A shaker's tube block is held down by four magnets in the plate under it. Each pulls on one of these parts, set in the underside of the aluminium block. Datum: the contact face, on the magnet's axis. The magnet is 12 mm across and its top lies 0.1 mm below the face. We need about 18 N from each, and the block must still rest on the plate itself. Four tube wells surround the axis, 13.1 mm away. They are 11.2 mm across, and their bottoms, rounded at 5 mm, come down to 2 mm above the face. The part has to stay in the block for good, between 10 and 100 °C, with dew and spills about. Four per block make 8,000 a year.

The magnet needs soft steel over its whole face, so the part is a disc of 16 mm, 3 mm thick. It sits 0.1 mm inside the contact face: the gap to the magnet is then 0.2 mm and the block still rests on the plate.

The wells limit the disc. A 16.2 mm pocket leaves 0.9 mm of aluminium beside their round bottoms; for an 18 mm disc it would be 0.2 mm. So thin a wall should not carry a press fit, and the disc stays loose in its pocket.

A 6 mm spigot, 5 mm long, does the holding. It reaches up between the wells, where 4.5 mm of metal surrounds it, and is 0.03 mm oversize. Aluminium's greater growth takes about 0.005 mm of that at 100 °C. Its tip is tapered to start straight.

Disc and spigot are turned together from free-cutting bar, and nickel plating keeps rust away.

The model, in FreeCAD:

```python
"""Keeper. z = 0 is the disc's face toward the magnet, 0.1 mm above the contact face."""

import FreeCAD as App
import Part
from FreeCAD import Vector

KEEPER = (16, 3)
SPIGOT, SPIGOT_PRESS = (6, 5), 0.03  # of a keeper


def turned(*profile):
    """A solid of revolution about z, from points (radius, z)."""
    points = [Vector(x, 0, z) for x, z in profile]
    face = Part.Face(Part.makePolygon(points + points[:1]))
    return face.revolve(Vector(0, 0, 0), Vector(0, 0, 1), 360)


(d, t), r, top = KEEPER, (SPIGOT[0] + SPIGOT_PRESS) / 2, KEEPER[1] + SPIGOT[1]

result = turned((0, 0), (d / 2, 0), (d / 2, t), (r, t), (r, top - 0.8), (r - 0.3, top), (0, top))
Part.show(result)
```
